This part ties a toothed belt to the carriage that it pulls along a camera boom. Both belt ends finish here, under one flat clamp plate, 4 mm thick, that is made separately.

Measure from the carriage's front face and from the boom's axis height. The belt is 15 mm wide, 5 mm pitch, with teeth 1.9 mm deep that point down. Its middle runs 18 mm in front of the face, and the root line between its teeth lies 23.3 mm above the axis. The return run passes below the axis, teeth up, with its tooth tips at -21.4.

Each end may pull with 560 N, and the net force on the carriage reaches 520 N either way. The carriage's front is a 10 mm aluminium plate that can be tapped. Open to rain. We build 30 a year.

The belt has to leave the clamp at the height at which it runs, or it would bend at every pass. So the shelf's top is at 23.3 mm, the tooth root line, and the teeth sink into grooves 3 mm wide and 2 deep at 5 mm pitch. The teeth carry the pull, not friction: about 12 an end, under 50 N each.

I mill an angle from 6061 bar, 130 mm long. The shelf is 36 mm deep and 6 thick, which leaves 4 mm under the grooves. The upright leg is 10 mm thick and ends at -12.7, above the return run. Three M5 screws, 52 mm apart, hold it to the carriage.

Eight M4 threads for the clamp stand in two rows, 12.5 mm either side of the belt's middle. The front row goes through the shelf; the rear row runs down into the thick leg.

The model, in CadQuery:

```python
"""Belt angle. Origin on the boom's axis, at the angle's mid-length; z is up. The carriage's front face is at y = -48, and the belt runs in front of it, toward -y."""

import math
import cadquery as cq

BELT_PITCH = 5
BELT_W = 15
BELT_BACK = 1.17
BELT_LAND = 0.57
BELT_Y = -66
PULLEY_TEETH = 30
PULLEY_R = PULLEY_TEETH * BELT_PITCH / (2 * math.pi)
CAR_W = 96
ANGLE_L, ANGLE_W, ANGLE_T, ANGLE_LEG, CLAMP_T = 130, 36, 6, 10, 4
ANGLE_TOP = PULLEY_R - BELT_LAND

ANGLE_SCREW_CLEARANCE = 5.5
ANGLE_SCREWS = [(x, -4) for x in (-52, 0, 52)]

CLAMP_SCREW_D, CLAMP_SCREW_LENGTH, CLAMP_SCREW_PITCH = 4, 12, 0.7
CLAMP_SCREW_TAP_DRILL = 3.3
CLAMP_SCREW_REACH = CLAMP_SCREW_LENGTH - (CLAMP_T + BELT_BACK + BELT_LAND)
CLAMP_SCREWS_FRONT, CLAMP_SCREWS_BACK = [
    [(x, BELT_Y + s * 12.5) for x in (-52.5, -17.5, 17.5, 52.5)] for s in (-1, 1)
]

GROOVES, GROOVE_W, GROOVE_DEEP = [k * BELT_PITCH for k in range(-13, 14)], 3, 2  # they take the belt's teeth

back = -CAR_W / 2
top = cq.Workplane("XY", origin=(0, 0, ANGLE_TOP))
front = cq.Workplane("XZ", origin=(0, back - ANGLE_LEG, 0))

angle = (
    cq.Workplane("YZ")
    .polyline([
        (back, ANGLE_TOP),
        (back - ANGLE_W, ANGLE_TOP),
        (back - ANGLE_W, ANGLE_TOP - ANGLE_T),
        (back - ANGLE_LEG, ANGLE_TOP - ANGLE_T),
        (back - ANGLE_LEG, ANGLE_TOP - ANGLE_W),
        (back, ANGLE_TOP - ANGLE_W),
    ])
    .close()
    .extrude(ANGLE_L / 2, both=True)
)

angle = (
    angle.copyWorkplane(top)
    .pushPoints([(x, BELT_Y) for x in GROOVES])
    .slot2D(BELT_W + 1 + GROOVE_W, GROOVE_W, 90)
    .cutBlind(-GROOVE_DEEP)
)

# Clearance holes through the leg
angle = angle.copyWorkplane(front).pushPoints(ANGLE_SCREWS).hole(ANGLE_SCREW_CLEARANCE)

# Threads under the clamped piece: through a wall, or blind with the tap drill three pitches deeper
angle = angle.copyWorkplane(top).pushPoints(CLAMP_SCREWS_FRONT).hole(CLAMP_SCREW_D)
angle = (
    angle.copyWorkplane(top)
    .pushPoints(CLAMP_SCREWS_BACK)
    .hole(CLAMP_SCREW_D, CLAMP_SCREW_REACH + 2 * CLAMP_SCREW_PITCH)
)
angle = (
    angle.copyWorkplane(top)
    .pushPoints(CLAMP_SCREWS_BACK)
    .hole(CLAMP_SCREW_TAP_DRILL, CLAMP_SCREW_REACH + 5 * CLAMP_SCREW_PITCH)
)

result = angle
```
